- Seat for a drone's flight controller, floating on four soft mounts above a live power board.
- The mounts grip a plate 1.5 mm thick in 5 mm holes, at the corners of a 50 x 80 mm rectangle. Each has an 8.5 mm button on top.
- The power board lies 8 mm below, 56 x 88 mm. The pads that the buyer solders are in strips along its edges, 5 mm wide at the sides and 10 mm at the ends. Apart from the corners, they must stay in reach from above.
- The controller weighs up to 38 g and is tied down with a strap up to 20 mm wide, or taped.
- Landings reach 3 g.
- 400 a year.

The pads below fix the body's size. At 44 x 66 mm it leaves 6 mm of the power board open along each side and 11 mm at each end, so an iron or a plug can come straight down.

The mounts stand further out than that, so four ears reach to them from the corners. Each is 12 mm wide, which backs the 8.5 mm button all round, and its root is filleted to 3 mm.

G10 laminate is the plain choice: it insulates over live pads, and 1.5 mm is the thickness the mounts grip. The load is about 1 N at 3 g, so strength decides nothing. The plate is routed from sheet.

A 24 x 5 mm slot near each end takes the strap and leaves a 4 mm bar beyond it. Three windows down each side have corners rounded to 1.5 mm.

The model, in CadQuery:

```python
"""Controller plate."""

import math

import cadquery as cq

PLATE = 1.5
CORNER = 1.5                    # inside corners of routed windows
DAMPER_PITCH = (50, 80)
DAMPER_HOLE = 5
BOARD_EAR = 12
BOARD_FILLET = 3
SEAT_SIZE, SEAT_EAR_ROOT = (44, 66), (15, 27)
SEAT_WINDOW, SEAT_SLOT, SEAT_SLOT_Y = [(12, 8.5), (18.5, 4)], (24, 5), 26.5
SEAT_CORNER_WINDOW = [(12, 15), (18.5, 10), (18.5, 25)]


def corners(x_pitch, y_pitch):
    """The four places of a rectangular pattern."""
    return [(sx * x_pitch / 2, sy * y_pitch / 2) for sx in (-1, 1) for sy in (-1, 1)]


def about_x(half):
    """An outline from its upper half, given from left to right; anticlockwise."""
    return [(x, -y) for x, y in half] + half[::-1]


def eared_outline(size, root):
    """A board with an ear and a hole for each damper."""
    outline = cq.Workplane("XY").rect(*size).extrude(PLATE)
    for start, end in zip(corners(2 * root[0], 2 * root[1]), corners(*DAMPER_PITCH)):
        middle = ((start[0] + end[0]) / 2, (start[1] + end[1]) / 2)
        angle = math.degrees(math.atan2(end[1] - start[1], end[0] - start[0]))
        ear = (
            cq.Workplane("XY")
            .pushPoints([middle])
            .slot2D(math.dist(start, end) + BOARD_EAR, BOARD_EAR, angle)
            .extrude(PLATE)
        )
        outline = outline.union(ear)

    def on_edge(e):
        c = e.Center()
        return abs(abs(c.x) - size[0] / 2) < 1e-4 or abs(abs(c.y) - size[1] / 2) < 1e-4

    return (
        outline.edges("|Z").filter(on_edge).fillet(BOARD_FILLET)
        .faces(">Z").workplane(origin=(0, 0, 0))
        .pushPoints(corners(*DAMPER_PITCH))
        .hole(DAMPER_HOLE)
    )


plate = (
    eared_outline(SEAT_SIZE, SEAT_EAR_ROOT)
    .faces(">Z").workplane(origin=(0, 0, 0))
    .pushPoints([(0, -SEAT_SLOT_Y), (0, SEAT_SLOT_Y)])
    .slot2D(*SEAT_SLOT)
    .cutThruAll()
)

windows = [
    about_x(SEAT_WINDOW),
    SEAT_CORNER_WINDOW,
    [(x, -y) for x, y in SEAT_CORNER_WINDOW[::-1]],
]
for points in windows:
    window = cq.Workplane("XY").polyline(points).close().extrude(PLATE).edges("|Z").fillet(CORNER)
    plate = plate.cut(window).cut(window.mirror("YZ"))

result = plate
```
